A radar antenna's horn shines upward onto a small convex mirror, which spreads the beam over the main dish. Heights z and radii r are from the mirror's lowest point.

1. Reflecting face, set by the antenna's optics: z = 36.2 × (√(1 + (r/70)²) − 1) mm, out to r = 270, within 0.5 mm. Wavelength 31 mm.
2. Three struts meet the face from below at r = 113, at 60, 180 and 300 degrees. They lean 16 degrees inward, and each is held by an M6 screw along its own line. A 12 mm wedge on each side of the sheet makes up the 7.7 degrees between the wall and the strut's end or the screw's head.
3. A camera behind the mirror looks down through the centre; its lens is 7.8 mm.
4. The camera's lead passes through a bush for a 12 mm hole at r = 148, at 300 degrees.
5. Launch: 10 g along the axis with 3 g across it. It sits on a tall mast, so it should be light. On the ground the mast, about 4.6 kg with the mirror, hangs by three lugs bonded inside the mirror's rim. Sunlight, vacuum.
6. Two a year.

The face is a surface of revolution, 540 mm across and 108 mm deep, so it can be spun from one sheet over a former. The former lies on the hollow side, so it is turned to the curve of the back, one sheet's thickness inside the face. It serves every later mirror.

Aluminium 5052 forms well and reflects at this band. One millimetre is enough: the shell weighs about 0.7 kg, so 10 g puts about 70 N on three screws and 3 g across adds about 20 N, and the double curve stiffens it. On the ground the lugs pull about 15 N each, 144 mm outside the screws, which bends the sheet there with about 2.2 N m. The mirror is 490 mm wide across that line, so even a flat sheet would see only about 26 MPa on average, and 5052 yields at 90 MPa at its softest. Whether it keeps the 0.5 mm after spinning has to be measured.

The strut holes are 6.6 mm and are drilled along the struts' 16 degree lean, not square to the sheet, so the screws lie straight. The lens gets an 8 mm hole at the centre, and the lead's 12 mm hole is drilled square to the wall. Paint protects it in sunlight.

The model, in build123d:

```python
"""Subreflector."""

import math
from functools import cache
from build123d import *

def sin(degrees):
    return math.sin(math.radians(degrees))


def cos(degrees):
    return math.cos(math.radians(degrees))


def polar(radius, degrees):
    return radius * cos(degrees), radius * sin(degrees)


CLEAR = {2.5: 2.9, 3: 3.4, 4: 4.5, 5: 5.5, 6: 6.6}
LEAD_BUSH_D = 12  # the hole for a cable bush lets the lead's plug through
MAST_ANGLES = (60, 180, 300)
SUB_D, SUB_RIM, SUB_Z, SUB_T, SUB_HOLE = 540, 108, 1641, 1, 8  # across, deep, height of the vertex in the whole satellite (0 in this part), wall, hole for the camera's lens
SUB_NOSE = 70  # its minor half axis; to suit this dish and horn
SUB_SCALE = SUB_RIM / (math.hypot(1, SUB_D / 2 / SUB_NOSE) - 1)


def sub_rise(radius):
    return SUB_SCALE * (math.hypot(1, radius / SUB_NOSE) - 1)


def sub_slope(radius):
    return math.degrees(math.atan(SUB_SCALE * radius / SUB_NOSE / math.hypot(SUB_NOSE, radius)))


CAMERA_LEAD_ANGLE = 300
SUB_BUSH_R = 148
STRUT_LEAN = 16
STRUT_TOP_R = 113


def on_subreflector(angle):
    """The point of the subreflector's face where the strut at that angle meets it; z runs up the strut."""
    return Rot(0, 0, angle) * Pos(STRUT_TOP_R, 0, SUB_Z + sub_rise(STRUT_TOP_R)) * Rot(0, -STRUT_LEAN, 0)


def sub_line(behind=0, steps=27):
    """The subreflector's profile from vertex to rim, so far behind its face."""
    radii = [SUB_D / 2 * k / steps for k in range(steps + 1)]
    return [(r - behind * sin(sub_slope(r)), sub_rise(r) + behind * cos(sub_slope(r))) for r in radii]


SUB_BUSH = Rot(0, 0, CAMERA_LEAD_ANGLE) * Pos(SUB_BUSH_R, 0, sub_rise(SUB_BUSH_R)) * Rot(0, 180 - sub_slope(SUB_BUSH_R), 0)  # z points out of the face


def sub_curve(behind):
    Spline(*sub_line(behind), tangents=((1, 0), polar(1, sub_slope(SUB_D / 2))))


@cache
def make_subreflector():
    """A convex hyperboloid, its vertex at the origin."""
    face, back = sub_line(), sub_line(SUB_T)
    with BuildPart() as cap:
        with BuildSketch(Plane.XZ):
            with BuildLine():
                sub_curve(0)
                sub_curve(SUB_T)
                Line(face[0], back[0])
                Line(face[-1], back[-1])
            make_face()
        revolve(axis=Axis.Z)
        Hole(SUB_HOLE / 2)
        with Locations(*[Pos(0, 0, -SUB_Z) * on_subreflector(a) * Rot(0, 0, 45) for a in MAST_ANGLES]):
            Hole(CLEAR[6] / 2, 3 * SUB_T)
        with Locations(SUB_BUSH * Rot(0, 0, 45)):
            Hole(LEAD_BUSH_D / 2, 3 * SUB_T)
    return cap.part


result = make_subreflector()
```
